Two of these work back to back in one cylinder of a gripper, each pushing a jaw by its rod. Take zero at the inner end, where the two touch when the jaws are shut.

The cylinder is 19 mm, hard anodised. Air at up to 7 bar enters between the pistons through a 2.5 mm hole right at zero, and must be able to part them. For the return stroke air acts on the other side.

The rod's shoulder, 5.9 mm across, bears at 9 mm; an M4 stud 8.5 mm long reaches in from it, set in thread sealant, and a key must get at the stud's tip from the inner end. A soft washer, 10 mm across, lies round the rod against the same face and takes the opening stop, 198 N. The rod is guided elsewhere and holds the piston within about 0.12 mm of centre. The seal is one O-ring, 15.5 x 2 mm.

Yearly need: 1,200. Light parts are preferred.

Since the rod keeps the piston central, it needs no bearing surface of its own. At 18.6 mm it clears the cylinder by 0.2 mm a side, more than the 0.12 mm it can stray. Only the O-ring touches.

It is turned from 6061-T6 for low mass, tumbled to soften the groove's edges, and hard anodised. The groove is 15.7 mm across and 2.65 mm wide. That leaves 1.65 mm to the cylinder, which squeezes the 2 mm cord by about 17 per cent.

Flat pistons that touch would shut off the air hole. A boss 10 mm across and 1 mm high on each one leaves a ring-shaped gap 2 mm wide, so air reaches both faces at once. The same boss on the outer end backs the soft washer and lets air in there too. Both ends are then alike, and the piston can't go in the wrong way round.

The M4 thread runs right through all 9 mm, which leaves the stud's tip open to the key. The sealant on the stud keeps air from leaking along the thread to the other side.

The model, in CadQuery:

```python
"""Piston. The same at both ends; it stands on z = 0."""

import cadquery as cq

HOLE_LEAD_IN = 0.2  # both mouths of the tapped hole
BORE_D = 19  # fine-bored H7, and hard anodised
PISTON_D, PISTON_L, PISTON_CHAMFER = BORE_D - 0.4, 9, 0.3  # jaw and rod bush carry it on its rod, clear of the bore
PISTON_BOSS_D, PISTON_BOSS_L = 10, 1  # lets the air in at the ends of the stroke
PISTON_GROOVE_D, PISTON_GROOVE_W = 15.7, 2.65  # squeezes the O-ring by 17%
STUD = 4

groove = (
    cq.Workplane("XY", origin=(0, 0, (PISTON_L - PISTON_GROOVE_W) / 2))
    .circle(PISTON_D)
    .circle(PISTON_GROOVE_D / 2)
    .extrude(PISTON_GROOVE_W)
)

piston = (
    cq.Workplane("XY", origin=(0, 0, PISTON_BOSS_L))
    .circle(PISTON_D / 2)
    .extrude(PISTON_L - 2 * PISTON_BOSS_L)
    .edges("%CIRCLE")
    .chamfer(PISTON_CHAMFER)
    .cut(groove)
    .union(cq.Workplane("XY").circle(PISTON_BOSS_D / 2).extrude(PISTON_L))
    .faces(">Z")
    .workplane()
    .hole(STUD)
    .faces("<Z or >Z")
    .edges(cq.selectors.RadiusNthSelector(0))
    .chamfer(HOLE_LEAD_IN)
)

result = piston
```
